If a limit switch fails on the way down, the lift must run onto something solid. Please design that lower stop. It rides on a 19.9 mm guide shaft, between a moving plate above and a fixed bronze bush below.

From the bed's top, the bush's 38 mm flange ends at 38 mm, and the plate's underside is at 145 mm in the lowest working position. Contact should come 3 mm lower than that. A jack housing, 80 mm high, stands on the bed 20 mm from the shaft's axis. The stop has to travel up with the plate rather than lie on the bush.

With the motor at its peak and one corner touching first, a single stop sees about 10 kN. It's dry in there. 1,200 a year.

Between plate and bush there are 107 mm; less the 3 mm of overrun, the stop is 104 mm long. A plain sleeve round the shaft carries the force centrally and can't bend the guide.

The housing allows less than 20 mm of radius. Precision steel tube of 32 mm with a 5.5 mm wall leaves 4 mm there, and its 21 mm bore clears the shaft. At the section with the thread, 430 mm² remain: 10 kN gives 23 MPa. The ring bears fully on the bush's flange, with about 22 MPa on the bronze.

One M5 thread, 15 mm below the top, takes a set screw onto the shaft. It only holds the sleeve's own weight, since the force goes straight from plate to bush. So there is no shoulder and nothing to turn. The sleeve is sawn, drilled, tapped, tumbled and zinc plated.

CAD program (build123d, mm):

```python
"""Stop sleeve. The lower stop: it stands between the moving plate, whose underside is z = 0, and a guide bush. Its set screw only bears its weight."""

from build123d import *

HANGING = (Align.CENTER, Align.CENTER, Align.MAX)
WALL_TOP = 330
TOP_T = 6
TOP_Z = WALL_TOP + TOP_T
OVERRUN = 3
STAND_TUBE = 120
STAND_SKIN = 1
STAND_H = STAND_TUBE - 2 * STAND_SKIN
BED_T = 15
BED_Z = TOP_Z + STAND_H + BED_T
BALL_PAIR = 6.5
GUIDE_FLANGE = (38, 38)
SLEEVE_D = 32
SLEEVE_T = 5.5
SLEEVE_SCREW = 15
SLEEVE_BORE = SLEEVE_D - 2 * SLEEVE_T
JACK_PLATE_T = 11.5
DECK_Z = 712
RAIL_SIDE = 40
TUBE = 40
FRAME_TOP = DECK_Z - RAIL_SIDE
FRAME_Z = FRAME_TOP - TUBE
JACK_PLATE_Z = FRAME_Z - BALL_PAIR - JACK_PLATE_T
SLEEVE_L = JACK_PLATE_Z - BED_Z - GUIDE_FLANGE[1] - OVERRUN


def at(origin, z_dir=(0, 0, 1), x_dir=None):
    return Location(Plane(origin, x_dir or ((0, 1, 0) if z_dir[0] else (1, 0, 0)), z_dir))


REAR = (0, 1, 0)

with BuildPart() as part:
    Cylinder(SLEEVE_D / 2, SLEEVE_L, align=HANGING)
    Hole(SLEEVE_BORE / 2)
    with Locations(at((0, SLEEVE_D / 2, -SLEEVE_SCREW), REAR)):
        Hole(5 / 2, SLEEVE_D / 2)

result = part.part
```
